This fork hangs under a castor's swivel disc and holds a sprung rocker. Datum: floor z = 0, swivel axis x = 0, wheel toward +x.

The disc's underside is at z = 166.2, with a pin head 56 across and 6 deep at its middle. The rocker pivots at x = 0, z = 72 and measures 74.1 over its bush flanges. Each side has an M10 pivot bolt, its 15 mm shoulder drawn against the fork's inner face, nut outside. From x = -91 to -40 the rocker's top, at z = 81.5, needs a stop above it. Ahead of x = -30 it rises to 87.5.

A die spring, 39.5 across and 53.5 long, stands upright at x = -67 on a 43.5 disc, 4.76 thick and welded to the fork's floor, with a 14 rod through it. It presses down with up to 4.7 kN. The wheel pushes up with 5.6 kN at x = 52.5, which loads the pivots with 10 kN together. Grit flies about. 800 a year.

One folded U can do three jobs: carry the pivots, seat the spring and stop the rocker. I cut it from 4.76 mm S355 and fold it to 84 wide, so the inside is 74.5 and the rocker has 0.2 a side.

The floor runs from x = -91 to -40 with its underside at 81.5, exactly where the rocker should stop. It ends there because the rocker stands higher further on. A 14.5 hole passes the rod. Round reliefs of 5 radius separate each bend from the leg.

The legs are 60 wide. The offset wheel load bends them with 294 Nm, about 60 MPa with the direct push. Each 10.2 pivot hole takes 5 kN, some 105 MPa of bearing pressure on the bolt. The cheeks rise to z = 137 beside the spring, which shields its two sides up to 7.5 below its top. It stays open to grit at the front and toward the wheel. The inside bend radius is 7, since this steel cracks if folded much tighter. The fork is zinc-plated after welding.

The model, in build123d:

```python
"""Swivel fork."""

from build123d import *

PLATE = 9.53
CASTOR_T = 4.76
HEIGHT = 914.4
DEPTH = 152.4
BOX_Z = HEIGHT - DEPTH
LEG_L = 560
LEG_Z = BOX_Z - PLATE - LEG_L
CASTOR_Z = LEG_Z - PLATE - CASTOR_T  # underside of the castor's mounting plate, above the swivel disc
PIVOT = (0, 72)
FORK_HOLE = 10.2
FORK_W = 84
FORK_LEG = 60
FLOOR_X, FLOOR_Z, NOSE_Z, NOSE_R = (-91, -40), 81.5, 137, 25
CASTOR_BEND = 7 + CASTOR_T  # outside radius of the folds in forks and rockers; 7 inside is about 1.5 t, and S355 may crack if folded much tighter
ROD_X = -67
FLOOR_HOLE = 14.5
HUB_COLLAR = (58, 3)
HUB_Z = CASTOR_Z - HUB_COLLAR[1]
SWIVEL_T = 7.94
SWIVEL_GAP = 1
SWIVEL_TOP = HUB_Z - SWIVEL_GAP - SWIVEL_T
CUT = Mode.SUBTRACT


def make_channel(cheek, web, width, t, r, span, z, up, both=True):
    """A folded U or L. The web's outer face lies at z; the cheeks rise (up = 1) or hang (-1) from bends of outside radius r."""
    with BuildPart() as channel:
        with BuildSketch(Plane.YZ.offset(span[0])):
            with Locations((width / 2 - r, z + up * r)):
                Circle(r)
                Circle(r - t, mode=CUT)
            with Locations((width / 2 - r / 2, z + up * r / 2)):
                Rectangle(r, r, mode=Mode.INTERSECT)
        extrude(amount=span[1] - span[0])
        with BuildSketch(Plane.XZ.offset(-width / 2)):
            add(cheek)
        extrude(amount=t)
        if both:
            mirror(about=Plane.XZ)
        with BuildSketch(Plane.XY.offset(z)):
            add(web)
        extrude(amount=up * t)
    return channel.part


def castor_fold(cheek, width, hole, up):
    with BuildSketch() as web:
        with Locations((sum(FLOOR_X) / 2, 0)):
            Rectangle(FLOOR_X[1] - FLOOR_X[0], width - 2 * CASTOR_BEND)
        with Locations((ROD_X, 0)):
            Circle(hole / 2, mode=CUT)
    return cheek, web.sketch, width, CASTOR_T, CASTOR_BEND, FLOOR_X, FLOOR_Z, up


def fork_fold(top):
    (nose, heel), leg, bend = FLOOR_X, FORK_LEG / 2, FLOOR_Z + CASTOR_BEND
    with BuildSketch() as cheek:
        Polygon((nose, bend), (-leg, bend), (-leg, FLOOR_Z), (leg, FLOOR_Z), (leg, top), (-leg, top), (-leg, NOSE_Z), (nose, NOSE_Z), align=None)
        fillet(cheek.vertices().group_by(Axis.X)[0].sort_by(Axis.Y)[-1], NOSE_R)
        with Locations((0, FLOOR_Z)):
            Circle(leg)
        with Locations(((heel - leg) / 2, bend)):
            Circle((-leg - heel) / 2, mode=CUT)  # bend relief
        with Locations(PIVOT):
            Circle(FORK_HOLE / 2, mode=CUT)
    return castor_fold(cheek.sketch, FORK_W, FLOOR_HOLE, 1)


result = make_channel(*fork_fold(SWIVEL_TOP))
```
